Please design the outer shell of a toy robot's left boot. It closes against the inner shell on an upright seam plane. Positions are from the floor under the hip axis; widths are from the seam.

A gear motor 18.8 mm thick lies centred on the seam. Its two 3 mm holes are 7.5 mm forward, 7.25 and 24.75 up. Its axle is 13 mm back and 16 up, with a 32 mm wheel between 12 and 20 mm out. Rollers, 13 mm across and 6 wide with 3 mm trunnions, sit 48 mm forward, 6.5 up, and 39 mm back, 7 up.

The knee is 107 mm up. The thigh's knuckle stands in the boot's open top, 10 mm out, from 17.5 mm forward to 9.5 back, and reaches down to 97.5 up. The thigh's 15 mm trunnion reaches from 10 to 15 mm out and swings 12 degrees each way. A 3 mm link pin, 12 mm back and 100 up, ends 16 mm out.

2.6 mm screws come through the inner shell. The boot may carry the whole robot, 9.3 N, and the motor's 0.046 N m at stall. Hard floors, dust; 60,000 a year.

Everything in this boot turns about a sideways axis, so a shell that pulls sideways can hold all the bearings without slides. Only the toe's two flutes need one: they are 0.8 mm deep and undercut to that pull, so a slide that draws forward forms them. It is moulded in ABS, 1.8 mm thick in the shin and 2 mm in the foot, with the sole 1.8 mm off the floor.

Two posts stop 0.1 mm from the motor's side, and 2.9 mm pegs on them reach 3 mm into its holes. Stall alone puts 0.046/0.0175 = 2.6 N on each. But the wheels hang on the motor's axle, 20.5 mm behind the posts, so the whole robot on this boot adds 9.3 x 0.0205 = 0.19 N m. Together that is (0.19 + 0.046)/0.0175 = 13.5 N fore and aft on each post, with 4.7 N of weight upward: 14 N in all. Even if the inner shell took none of it, this bends a peg, 1.6 mm from its root, with about 10 MPa, and ABS bears some 40. A web ties the upper post to the ankle's screw boss.

The wheel and roller openings reach the seam, and their edges lean 3.5 degrees, because steel shuts on steel there. The rollers' trunnions run in 3.3 mm bores on ribbed posts.

At the top, a 15.2 mm socket takes the thigh's trunnion, and a blind hole keeps the link pin in. Four bosses with spigots locate the inner shell, at toe, heel, ankle and shin. Past their 11 mm pilots they are solid, about 6 mm across on a skin of 2 mm or less, and so are the rollers' posts beyond 16 mm out: under a plain skin they would leave sink marks outside. Deeper bores are no cure: at the ankle a 2.15 mm pin would have to stand 38 mm deep in the boss and would bend, and the plastic round it would still be thicker than the skin. So a round dimple, 6.5 to 6.8 mm across and 0.5 mm deep along the pull, lies outside over each of these bosses and posts, and the sink is lost in its floor. Where the skin slants most, at toe and heel, that is still some 0.3 mm square to it. The ankle's groove runs 1.4 mm above the dimple there, so that no thin ridge stands between them. A fluted toe cap, an ankle disc and a cuff shape the outside.

CAD program (CadQuery, mm):

```python
"""Left boot outer."""

import math
import cadquery as cq

HIP_X = 47
HIP_Z = 165
THIGH_LENGTH = 58
KNEE_Z = HIP_Z - THIGH_LENGTH
LINK_Y, LINK_DROP = 12, 7  # the leg link's pivots, behind and under hip and knee
BOOT_X = 51  # the boot's seam is one plane
WALL = 1.8
RIB = 1.3
DRAFT, SKIN_DRAFT, END_DRAFT, SHUT_OFF = 0.6, 1.5, 0.8, 3.5  # the last leans an opening's edge, where steel shuts on steel
FIT = 0.1
RUN = 0.15
SNUG = 0.06
ARCH_STEPS, LOFT_ROWS = 12, 22
DEEP, FAR = 48, 400  # beyond every wall; beyond every piece
PILOT_D = 2.15
BOSS_D, PILOT_DEPTH = 5.4, 11
SPIGOT_D = 4.6
SPIGOT_H = 1
TT_T = 18.8
TT_HOLE = 3
TT_HOLE_X = 20.5
TT_HOLE_Y = 8.75
LINK_SHAFT_D = 3
KNUCKLE_HALF = 14
KNUCKLE_R = 17.5
KNEE_R = 9.5
TRUNNION_D = 15
LINK_PIN_L = 40
SHIN = ((21, -30, 34, 29, 33, 2.6), (40, -31, 34, 30, 35, 2.6), (56, -29, 33, 30, 35.2, 2.6), (64, -27.5, 31, 29.7, 33, 2.6), (73, -26, 28, 29.4, 27.3, 2.6),
        (82, -25, 25, 29, 22, 2.7), (95, -25.3, 24.5, 28.8, 22.2, 2.7), (104, -23.2, 23.2, 27.6, 21, 2.7))
FOOT = ((1.8, -54, 48.5, 35.5, 36.5, 3), (5, -54.3, 49.7, 37.4, 38.4, 3), (13, -52.5, 49.7, 37.2, 38.2, 3), (20, -49, 49, 35.6, 36.4, 3), (34, -40.5, 42, 30.6, 31.4, 3),
        (37, -38.8, 39, 26.8, 27.6, 3), (41.5, -36.4, 33, 22.6, 23.4, 3), (45, -34.2, 26, 17, 17.8, 3), (46.6, -32.2, 20, 11, 11.8, 3), (47.4, -28, 14, 5, 5.6, 3))
FOOT_WALL, SOLE_Z = 2, FOOT[0][0]
TOE_RIM = ((SOLE_Z, -66.5, 8, 37.8, 38.6, 2.5), (5, -67.8, 9.5, 41, 41.8, 2.5), (10, -68, 10, 41.3, 42.2, 2.5), (24, -68, 10, 41.3, 42.2, 2.5), (42, -68, 10, 41.3, 42.2, 2.5))
TOE_Y, TOE_R, TOE_HALF, TOE_EDGE = -32, 40, 44, -40
TOE_SHOULDER = ((-66, -6), (-49, 21.5, 13), (-33, 21.5, 8), (-4, 10), (-4, -6))  # in side view
INSTEP_TAB, SHIN_CUFF = (12, 47, 56.5), (95.5, 0.7)  # the cuff's lower edge and rise
TOE_FLUTES, TOE_FLUTE_W, TOE_FLUTE_DEPTH = ((7.5, 23, 33.5), (20.5, 21.5, 30)), 4.6, 0.8  # each from the seam, with its lower and upper end
ANKLE_Z, ANKLE_R, ANKLE_FACE, ANKLE_GROOVE, KNEE_FACE = 36.5, 14.5, 40.6, (41.6, 42.9), 24  # the groove clears the ankle's dimple
BOOT_SCREWS = ((-60.5, 9.5), (40, 22), (0, ANKLE_Z), (6, 84))
WHEEL_Y = 13
WHEEL_D = 32
WHEEL_IN = 12
WHEEL_W = 8
ROLLER_D, ROLLER_W, ROLLER_PIN = 13, 6, 3
ROLLERS = (-48, ROLLER_D / 2), (39, ROLLER_D / 2 + 0.5)  # the heel's is off the floor, so that the wheels always bear
DIMPLE_D, DIMPLE_DEPTH = 7, 0.5  # the first at DEEP; it narrows inward by the draft
KNEE_GAP = KNUCKLE_HALF + 0.4 - (BOOT_X - HIP_X)  # how far the opening for the thigh's knuckle reaches from the boot's seam


def tan(degrees):
    return math.tan(math.radians(degrees))


def spread(rows, count):
    """Rows at even steps, on curves that pass through the given ones and never overshoot them."""
    steps = [math.hypot(b[0] - a[0], max(abs(q - p) for p, q in zip(a[1:5], b[1:5]))) for a, b in zip(rows, rows[1:])]
    rates = [[(q - p) / h for p, q in zip(a, b)] for a, b, h in zip(rows, rows[1:], steps)]
    slopes = [rates[0], *([2 * p * q / (p + q) if p * q > 0 else 0 for p, q in zip(a, b)] for a, b in zip(rates, rates[1:])), rates[-1]]
    out = []
    for i in range(count):
        s, k = i * sum(steps) / (count - 1), 0
        while k < len(steps) - 1 and s > steps[k]:
            s, k = s - steps[k], k + 1
        t, h = s / steps[k], steps[k]
        out.append(tuple((1 + 2 * t) * (1 - t) ** 2 * a + t * (1 - t) ** 2 * h * p + t * t * (3 - 2 * t) * b + t * t * (t - 1) * h * q
                         for a, b, p, q in zip(rows[k], rows[k + 1], slopes[k], slopes[k + 1])))
    return out


def row_at(rows, v, sunk=0):
    """The section at v of the face that lies `sunk` under the skin, or above it if negative."""
    fine = spread(rows, 600)
    k = min(max(sum(r[0] < v for r in fine), 1), len(fine) - 1)
    share = min(max((v - fine[k - 1][0]) / (fine[k][0] - fine[k - 1][0]), 0), 1)
    here = (v, *(p + (q - p) * share for p, q in zip(fine[k - 1][1:], fine[k][1:])))
    near = [r for r in fine if abs(r[0] - v) <= abs(sunk) + 1e-9] + [here] * (rows[0][0] <= v <= rows[-1][0])
    pick = min if sunk > 0 else max
    ball = lambda r: math.copysign(math.sqrt(max(sunk ** 2 - (r[0] - v) ** 2, 0)), sunk)
    return (v, *(way * pick(way * r[i] - ball(r) for r in near) for i, way in ((1, -1), (2, 1), (3, 1), (4, 1))), here[5])


def arch(place, u0, u1, high, n, lean, foot):
    """Half a superellipse of fullness n, from w = -foot up to high, whose flanks lean in for draft."""
    middle, half, rise = (u0 + u1) / 2, (u1 - u0) / 2, high + foot
    lean = min(lean * rise, 0.5 * half)
    fine = []
    for k in range(201):
        c, s = math.cos(k * math.pi / 200), math.sin(k * math.pi / 200) * (0 < k < 200)
        fine.append((middle + (half - lean * s ** (2 / n)) * math.copysign(abs(c) ** (2 / n), c), rise * s ** (2 / n) - foot))
    run = [0]
    for a, b in zip(fine, fine[1:]):
        run.append(run[-1] + math.hypot((b[0] - a[0]) / half, (b[1] - a[1]) / rise))
    points = [place(*fine[0])]
    for k in range(1, ARCH_STEPS):
        s = run[-1] * k / ARCH_STEPS
        i = sum(r <= s for r in run) - 1
        points.append(place(*(p + (q - p) * (s - run[i]) / (run[i + 1] - run[i]) for p, q in zip(fine[i], fine[i + 1]))))
    points.append(place(*fine[-1]))
    ways = [(place(-lean, way * rise) - place(0, 0)) * (run[-1] / ARCH_STEPS) for way in (1, -1)]
    return cq.Edge.makeSpline(points, tangents=ways, parameters=list(range(ARCH_STEPS + 1)), scale=False)


def sections(rows, sunk):
    """The rows to loft through."""
    first, last = rows[0][0], rows[-1][0]
    low, high = first + sunk, last - sunk
    out = [row_at(rows, low + (r[0] - first) * (high - low) / (last - first), sunk) for r in spread(rows, LOFT_ROWS)]
    return spread(tuple(out), LOFT_ROWS) if sunk else out


def body(rows, sunk=0, foot=0.5):
    """One half of a smooth body through rows (v, u0, u1, front, back, fullness), drafted all round and reaching a little past the parting face."""
    rows, wires = sections(rows, sunk), []
    for k, (v, u0, u1, _, high, n) in enumerate(rows):
        a, b = rows[max(k - 1, 0)], rows[min(k + 1, len(rows) - 1)]
        lean = tan(SKIN_DRAFT) * min(math.hypot(1, max(abs(b[1] - a[1]), abs(b[2] - a[2])) / (b[0] - a[0])), 3)
        tilt = tan(END_DRAFT) * (1 - 2 * k / (len(rows) - 1))
        curve = arch(lambda u, w: cq.Vector(w, u, v + tilt * w), u0, u1, high, n, lean, foot + 0.2 * max(sunk, 0))
        wires.append(cq.Wire.assembleEdges([curve, cq.Edge.makeLine(curve.endPoint(), curve.startPoint())]))
    return cq.Workplane(obj=cq.Solid.makeLoft(wires))


def outline(corners, grow=0):
    """A closed outline through corners (u, v) or (u, v, radius), grown all round."""
    points = [cq.Vector(*c[:2]) for c in corners]
    hand = math.copysign(1, sum(a.cross(b).z for a, b in zip(points, points[1:] + points[:1])))
    bends = []
    for k, p in enumerate(points):
        come, go = (p - points[k - 1]).normalized(), (points[(k + 1) % len(points)] - p).normalized()
        normals = cq.Vector(come.y + go.y, -come.x - go.x) * hand
        p = p + normals * (grow / (1 + come.dot(go)))
        if len(corners[k]) == 2:
            bends.append([p])
            continue
        radius = max(corners[k][2] + grow * math.copysign(1, come.cross(go).z * hand), 0.1)
        turn = math.acos(come.dot(go)) / 2
        bends.append([p - come * (radius * math.tan(turn)), p + (go - come).normalized() * (radius * (1 / math.cos(turn) - 1)), p + go * (radius * math.tan(turn))])
    edges = []
    for bend, following in zip(bends, bends[1:] + bends[:1]):
        if len(bend) == 3:
            edges.append(cq.Edge.makeThreePointArc(*bend))
        edges.append(cq.Edge.makeLine(bend[-1], following[0]))
    return cq.Wire.assembleEdges(edges)


def prism(corners, w0, w1, draft=DRAFT, grow=0, plane="YZ"):
    """The outline drawn from w0 to w1. It narrows on the way by the draft, or widens if that is negative."""
    start = outline(corners, grow).moved(cq.Location((0, 0, w0)))
    end = outline(corners, grow - abs(w1 - w0) * tan(draft)).moved(cq.Location((0, 0, w1)))
    return cq.Workplane(obj=cq.Solid.makeLoft([start, end], True).moved(cq.Location(cq.Plane.named(plane))))


def oblong(u0, u1, v0, v1, radius=0):
    return [(u, v, radius) if radius else (u, v) for u, v in ((u0, v0), (u1, v0), (u1, v1), (u0, v1))]


def posts(places, diameter, w0, w1, draft=DRAFT):
    """Round posts or holes, of that diameter at w0, that narrow toward w1 by the draft."""
    ends = (w0, diameter / 2), (w1, diameter / 2 - abs(w1 - w0) * tan(draft))
    (low, low_r), (high, high_r) = sorted(ends)
    cone = cq.Solid.makeCone(low_r, high_r, high - low).moved(cq.Location((0, 0, 0), (0, 0, 1), 37))
    return cq.Workplane("YZ", origin=(low, 0, 0)).pushPoints(places).eachpoint(lambda loc: cone.moved(loc), True)


def turned(profile, z, seam=(4, 5)):
    """A profile of (radius, distance from the seam plane) or (radius, distance, fillet), turned about the level axis at height z."""
    plane = cq.Plane(origin=(0, 0, z), xDir=(0, seam[0], seam[1]), normal=(0, seam[1], -seam[0]))
    solid = cq.Solid.revolve(outline(profile), [], 360, cq.Vector(0, 0, 0), cq.Vector(0, 1, 0))
    return cq.Workplane(obj=solid.moved(cq.Location(plane)))


def rib(u0, u1, v0, v1, w=0):
    """A rib whose free edge lies at w, and which thickens toward the wall."""
    return prism(oblong(u0, u1, v0, v1), w, DEEP, -DRAFT)


def around(at, length, width, radius=0):
    return oblong(at[0] - length / 2, at[0] + length / 2, at[1] - width / 2, at[1] + width / 2, radius)


def ankle(sunk=0):
    face = ANKLE_FACE
    profile = [(0, face - 16), (ANKLE_R + 7.2 - sunk, face - 16), (ANKLE_R + 7 - sunk, face - 7.5 - sunk / 2), (ANKLE_R - sunk / 2, face - sunk, 2), (0, face - sunk)]
    return turned(profile, ANKLE_Z, seam=(-4, 2))


def toe_dome(sunk=0):
    """Half a spheroid. Its middle lies a little beyond the seam, for draft."""
    beyond = TOE_R * tan(SKIN_DRAFT)
    length, radius = TOE_HALF + beyond - sunk, TOE_R - sunk
    return (
        cq.Workplane(cq.Plane(origin=(-beyond, TOE_Y, 0), xDir=(1, 0, 0), normal=(0, 1, 0)))
        .moveTo(0, 0)
        .lineTo(length, 0)
        .ellipseArc(length, radius, 0, 90)
        .close()
        .revolve(360, (0, 0, 0), (1, 0, 0))
    )


def toe_cap(sunk=0):
    return (
        toe_dome(sunk)
        .intersect(prism(oblong(-2 * DEEP, TOE_EDGE, -8, DEEP), -2, DEEP, DRAFT, -sunk))
        .union(prism(TOE_SHOULDER, -0.8, DEEP, DRAFT, 0.4 - sunk))
        .intersect(body(TOE_RIM, sunk, foot=0.3))
    )


def boot(sunk=0):
    under_foot = sunk * FOOT_WALL / WALL
    return body(FOOT, under_foot).union(toe_cap(under_foot).add(body(SHIN, sunk, foot=0.9)).add(ankle(sunk)))


def knee_opening():
    return prism(oblong(-KNUCKLE_R - 0.5, LINK_Y + 6.8, SHIN[-1][0] - 3.3, KNEE_Z + 30), KNEE_GAP, -1, -SHUT_OFF)


def knee_socket():
    return posts([(0, KNEE_Z)], TRUNNION_D + 2 * FIT, KNEE_GAP - 1, KNEE_FACE - WALL).edges(">X").fillet(WALL / 2)


def link_pin_hole():
    return posts([(LINK_Y, KNEE_Z - LINK_DROP)], LINK_SHAFT_D + 2 * SNUG, KNEE_GAP - 1, KNEE_GAP + LINK_PIN_L / 2 - KNUCKLE_HALF)


def wheel_well():
    """The gear motor lies over it."""
    return prism(oblong(WHEEL_Y - 11, WHEEL_Y + 11, -6, SOLE_Z + 3), WHEEL_IN + WHEEL_W + 1, -1, -SHUT_OFF)


def roller_wells():
    wells = cq.Workplane()
    for y, _ in ROLLERS:
        wells.add(prism(oblong(y - ROLLER_D / 2 - 0.5, y + ROLLER_D / 2 + 0.5, -6, SOLE_Z + 3), ROLLER_W / 2 + 0.5, -1, -SHUT_OFF))
    return wells


def boot_fittings():
    """The posts whose pegs hold the gear motor, the rollers' bearings, and the seats of knee and link pin"""
    sole, pin_at = SOLE_Z + 1, (LINK_Y, KNEE_Z - LINK_DROP)
    motor_y, top, ankle_screw = WHEEL_Y - TT_HOLE_X, WHEEL_D / 2 + TT_HOLE_Y, BOOT_SCREWS[2]
    out = rib(motor_y - RIB / 2, motor_y + RIB / 2, sole, top, TT_T / 2 + 0.6)
    pegs = [(motor_y, WHEEL_D / 2 + s * TT_HOLE_Y) for s in (1, -1)]
    out.add(posts(pegs, TT_HOLE + 0.8, TT_T / 2 + FIT, DEEP, -DRAFT))
    out.add(posts(pegs, TT_HOLE - FIT, TT_T / 2 + 1, TT_T / 2 - 3))
    web = [(y + s * 0.8, z) for s, y, z in ((-1, motor_y, top + 0.2), (1, motor_y, top + 0.2), (1, *ankle_screw), (-1, *ankle_screw))]
    out.add(prism(web, TT_T / 2 + 0.9, DEEP, -DRAFT))
    out.add(posts(ROLLERS, ROLLER_PIN + 2.6, ROLLER_W / 2 + 0.6, DEEP, -DRAFT))
    for y, z in ROLLERS:
        out.add(rib(y - 2.2, y + 2.2, sole, z - 1, ROLLER_W / 2 + 0.8))
    out.add(posts([(0, KNEE_Z)], 2 * KNEE_R - 0.4, KNEE_GAP, DEEP, -DRAFT))
    out.add(posts([pin_at], LINK_SHAFT_D + 2.8, KNEE_GAP, DEEP, -DRAFT))
    return out


def toe_flutes():
    """Two upright flutes in the toe cap."""
    slots = cq.Workplane()
    for x, low, high in TOE_FLUTES:
        slots.add(prism(around((x, (low + high) / 2), TOE_FLUTE_W, high - low, 2), 1 - TOE_EDGE, 75, -2, -0.5, plane="XZ"))
    return slots.combine().cut(toe_dome(TOE_FLUTE_DEPTH))


def sink_dimples(skin):
    """They hide the sink marks over the solid ends of screw bosses and rollers' posts. Each floor is the skin, moved in along the pull."""
    floor = skin.translate((-DIMPLE_DEPTH, 0, 0))
    return posts([*BOOT_SCREWS, *ROLLERS], DIMPLE_D, DEEP, PILOT_DEPTH).combine().cut(floor)


def make_left_boot_outer():
    knee = turned([(0, KNEE_GAP), (KNEE_R, KNEE_GAP), (KNEE_R - 0.2, KNEE_FACE, 1.6), (0, KNEE_FACE)], KNEE_Z)
    front = row_at(SHIN, INSTEP_TAB[2])[1]
    tab = prism([(front - 1.8, INSTEP_TAB[1] - 4), (front - 0.9, INSTEP_TAB[2]), (front + 8, INSTEP_TAB[2] + 1), (front + 8, INSTEP_TAB[1] - 4)], -0.3, INSTEP_TAB[0])
    groove = prism(oblong(-DEEP, DEEP, *ANKLE_GROOVE), 10, DEEP, -DRAFT).cut(ankle(0.5))
    cuff = body(SHIN, -SHIN_CUFF[1], foot=0.7).intersect(prism(oblong(-DEEP, DEEP, SHIN_CUFF[0], KNEE_Z + 10), -2, DEEP))
    below = cq.Workplane("YZ").rect(2 * FAR, 2 * FAR).extrude(-FAR)

    foot = toe_cap().cut(toe_flutes()).union(body(FOOT))
    room = boot(WALL).cut(boot_fittings()).cut(posts(BOOT_SCREWS, BOSS_D, -2, DEEP, -DRAFT))

    half = (
        foot.union(body(SHIN, foot=0.9).add(ankle().cut(groove)))
        .union(cuff)
        .union(knee.add(tab))
        .cut(below)
    )
    half = half.cut(sink_dimples(half)).cut(room)
    half = half.cut(knee_opening().add(wheel_well()).add(roller_wells()))

    roller_holes = posts(ROLLERS, ROLLER_PIN + 2 * RUN, ROLLER_W / 2, 16)
    half = half.cut(knee_socket().add(link_pin_hole()).add(roller_holes))

    spigots = posts(BOOT_SCREWS, SPIGOT_D, 0.5, -SPIGOT_H)
    pilots = posts(BOOT_SCREWS, PILOT_D, -SPIGOT_H - 0.1, PILOT_DEPTH)
    return half.union(spigots).cut(pilots)


result = make_left_boot_outer()
```
